Filtered air enters the workspace of a clean bench through its rear wall. A screen there must guard the filter's paper from hands and tools and even out the stream.

- It fills an upright area 1,300 mm wide and 516 mm high, between walls, worktop and ceiling. Positions are from the centre.
- Four tabs with M4 threads, welded to the walls, take it at x = ±635, y = ±192.4. They are 24 mm high, reach 25 mm in from the walls, and may be 0.5 mm out of place.
- Stiffening angles will be welded behind its top and bottom edges, on feet 12 mm wide.
- Flow: 0.40 m³/s, a mean of 0.6 m/s. Its resistance should be small beside the clean filter's 120 Pa.
- 70% ethanol, ultraviolet light, 10 to 40 °C.
- 600 a year; it comes out through the open front.

Some resistance spreads the stream, but too much wastes blower pressure. I take 4,992 holes of 6 mm, 21% of the sheet. They open 0.141 m², so the air leaves them at 0.40 / 0.141 = 2.8 m/s, for an estimated 12 Pa, a tenth of the filter's. Fingers cannot reach the paper through them.

The holes are staggered at 12 mm pitch in rows 10.4 mm apart, which leaves equal webs of 6 mm. Plain margins of 25 mm at the ends keep the holes clear of the tabs. Above and below the margin is 9.6 mm, so the stiffeners' feet cover 2.4 mm of the outermost rows, which I accept.

The sheet is 1 mm DC01, turret-punched, levelled and powder coated. It measures 1,298 x 514 mm, 1 mm clear all round. Its four 5.2 mm screw holes give 0.6 mm of play each way for the welded tabs.

The part in build123d (millimetres):

```python
"""Diffuser."""

from itertools import pairwise
from build123d import *

WIDTH = 1460
WALL = 80
INSIDE = WIDTH - 2 * WALL
WORKTOP = 730
CEILING = 1246
DIFFUSER_T = 1
DIFFUSER_L, DIFFUSER_H = INSIDE - 2, CEILING - WORKTOP - 2
MESH_HOLE, MESH_PITCH, MESH_ROW, MESH_COLUMNS, MESH_ROWS = 6, 12, 10.4, 104, 48
MESH_X = -(MESH_COLUMNS - 0.5) * MESH_PITCH / 2
TAB_HOLE = 15  # from the wall to the diffuser's screws
LOOSE = {4: 5.2, 5: 5.8, 8: 10}  # for screws that go into a weldment,
SIDES = (1, -1)  # right, left
MESH_Y = [(j - (MESH_ROWS - 1) / 2) * MESH_ROW for j in range(MESH_ROWS)]
TAB_Y = (MESH_Y[5], MESH_Y[-6])
DIFFUSER_HOLES = [(s * (INSIDE / 2 - TAB_HOLE), y) for s in SIDES for y in TAB_Y]


def perforated(width, edges, punched, t):
    """A plate with thousands of holes (x, y, d), put together row by row between the edges."""
    faces, x = [], width / 2
    for y0, y1 in pairwise(edges):
        rims = [Wire.make_circle(d / 2, Plane((u, v, 0))) for u, v, d in punched if y0 < v < y1]
        row = Solid.extrude(Face(Wire.make_polygon([(-x, y0), (x, y0), (x, y1), (-x, y1)]), rims), (0, 0, t))
        near, *rest, far = row.faces().sort_by(Axis.Y)
        faces += rest + [near] * (y0 == edges[0]) + [far] * (y1 == edges[-1])
    return Solid(Shell(faces))


punched = [(MESH_X + (i + j % 2 / 2) * MESH_PITCH, y, MESH_HOLE) for j, y in enumerate(MESH_Y) for i in range(MESH_COLUMNS)]
punched += [(x, y, LOOSE[4]) for x, y in DIFFUSER_HOLES]
edges = [-DIFFUSER_H / 2] + [y + MESH_ROW / 2 for y in MESH_Y[:-1]] + [DIFFUSER_H / 2]

result = perforated(DIFFUSER_L, edges, punched, DIFFUSER_T)
```
